- Bears the pivot of one gripper finger.
- Datum: the palm's face (z = 0) and the gripper's axis; radius outward.
- Pivot: a 3 mm dowel, 20 mm long, at radius 30, z 26, square to the radius. It must not turn or creep out.
- The finger's two cheeks swing on the dowel's ends. Their inner faces are 16 mm apart.
- Palm: a 3 mm plate with two M3 clearance holes at radius 30, 8 mm apart across the radius.
- Room: a moving arm comes out to radius 20, and the finger's underside swings down to z 34.
- Load: 40 N along the axis and 8 N outward at the pivot.
- Fruit juice, damp.
- 60 a year.

Sixty small blocks a year are milled from 6061 bar; the forces ask for nothing stronger, and it doesn't rust.

The post is 15.7 mm wide, which leaves the cheeks 0.15 mm on each side: free to swing, but guided. In the radial direction it is 10 mm thick and stays 5 mm clear of the moving arm. At 31 mm high it has 3.5 mm of metal above the dowel, and the finger still swings over it.

The cross hole is reamed to 2.98 mm, so the dowel presses in and stays put while the cheeks turn on its ends.

Two M3 threads, 8.5 mm deep, come up from the base. A pair stops the post from twisting, which would skew the finger. The 8 N outward tips it with 0.2 N m, which is about 42 N on the screws.

CAD program (FreeCAD, mm):

```python
"""Finger post."""

import FreeCAD as App
import Part
from FreeCAD import Vector

PITCH = {2: 0.4, 2.5: 0.45, 3: 0.5, 4: 0.7, 5: 0.8, 6: 1, 8: 1.25, 10: 1.5, 12: 1.5, 16: 1.5}
FINGER_W = 16
KNUCKLE_PLAY = 0.3
KNUCKLE = (30, 26)
POST, POST_PITCH = (10, FINGER_W - KNUCKLE_PLAY, 31), 8
UP = Vector(0, 0, 1)


def plain(at, way, d, depth):
    return Part.makeCylinder(d / 2, depth + 0.6, at - way * 0.6, way)


def tapped(at, way, m, depth):
    """A blind thread has three more pitches of core hole."""
    return [plain(at, way, m, depth), plain(at, way, m - PITCH[m], depth + 3 * PITCH[m])]


def reamed(at, way, d, depth):
    return [plain(at, way, d, depth + 0.3)]


POST_POINTS = [Vector(KNUCKLE[0], y, 0) for y in (-POST_PITCH / 2, POST_PITCH / 2)]
FINGER_POST_HOLES = reamed(Vector(KNUCKLE[0], POST[1] / 2, KNUCKLE[1]), Vector(0, -1, 0), 2.98, POST[1])
for p in POST_POINTS:
    FINGER_POST_HOLES += tapped(p, UP, 3, 8.5)

post = Part.makeBox(*POST, Vector(KNUCKLE[0] - POST[0] / 2, -POST[1] / 2, 0))
for hole in FINGER_POST_HOLES:
    post = post.cut(hole)

result = post.removeSplitter()
Part.show(result)
```
